A spin coater's clear lid, 5 mm thick, has a 40 mm hole over the spindle through which the user drips resist. Design the cover that closes this hole and swings aside under one finger. With it shut, the user must see the wafer, 50.8 mm across and 27 mm below the lid's top, and judge whether it lies centred.

Take the hole's centre as datum. The pivot is an M3 screw 24.5 mm behind it. A spring washer, 8 mm across, presses the cover onto the lid with 10 N; the screw leaves room for 4.4 mm of cover. Nothing else stands on the lid within 71 mm of the pivot. The cover must stay put when the lid is raised to 100°.

It carries a finger knob, 7 mm across and 3 g with its fittings, on a 4 mm threaded sleeve that sinks in 2.5 mm. The knob must not hide the hole, nor the sleeve rub on the lid.

Expect a 10 N knock, solvent vapour, stray drops and wiping with isopropanol or water, never acetone. 5 to 40 °C, 100 a year.

Seeing the wafer calls for a clear disc, and with no acetone on the cloth acrylic will do. A stray drop of resist or acetone still marks it: wipe it off at once, and replace a disc that has clouded. The laser engraves and cuts it in one go. It is then annealed, because alcohol and glue would craze the stressed edges.

At 60 mm across it overlaps the hole by 10 mm all round and keeps 3.9 mm of acrylic outside the pivot's 3.2 mm hole. Swung half round, it still covers 1 mm of the opening's rear edge, which doesn't hinder dripping.

The thickness of 3 mm holds the glued sleeve 0.5 mm clear of the lid. Cast sheet sold as 3 mm may be as thin as 2.3 mm, and the sleeve would then rub: use sheet that measures at least 2.8 mm. Under the engraving at least 2.5 mm then remains. Taken as a strip 40 mm wide over a 40 mm span, 10 N gives 100 N·mm / 41.7 mm³ = 2.4 MPa, which is little for acrylic.

The knob sits 24.5 mm ahead of centre, just outside the opening. Disc (10 g) and knob pull round the pivot with at most 4 N·mm; the washer's friction alone holds about 10 N × 0.2 × 2.8 mm = 5.6 N·mm.

Circles of 20 and 40 mm and a cross, 0.3 mm deep, show the centre once the larger circle is brought over the hole's edge; nothing stops the cover there. They lie 30 mm above the wafer, so the user must look straight down: 5° of slant shifts them by about 2.5 mm.

CAD program (OpenSCAD, mm):

```openscad
// Centre cover.

$fn = 180;

CLOSE_M3 = 3.2;
COVER_D = 60;
COVER_T = 3;
COVER_PIVOT = 24.5;
RETICLE = [20, 40];  // circles and lines to centre the work by
RETICLE_CROSS = [58, 40];
ENGRAVE = 0.3;
INSERT_HOLE = 4.1;
eps = 0.01;

module reticle() {
    for (diameter = RETICLE)
        difference() {
            circle(d = diameter + ENGRAVE);
            circle(d = diameter - ENGRAVE);
        }
    square([RETICLE_CROSS[0], ENGRAVE], center = true);
    square([ENGRAVE, RETICLE_CROSS[1]], center = true);
}

module hole(d) {
    translate([0, 0, -eps])
        cylinder(d = d, h = COVER_T + 2 * eps);
}

module cover() {
    difference() {
        cylinder(d = COVER_D, h = COVER_T);
        translate([0, 0, COVER_T - ENGRAVE])
            linear_extrude(ENGRAVE + eps)
                reticle();
        translate([0, COVER_PIVOT, 0])
            hole(CLOSE_M3);
        translate([0, -COVER_PIVOT, 0])
            hole(INSERT_HOLE);
    }
}

cover();
```
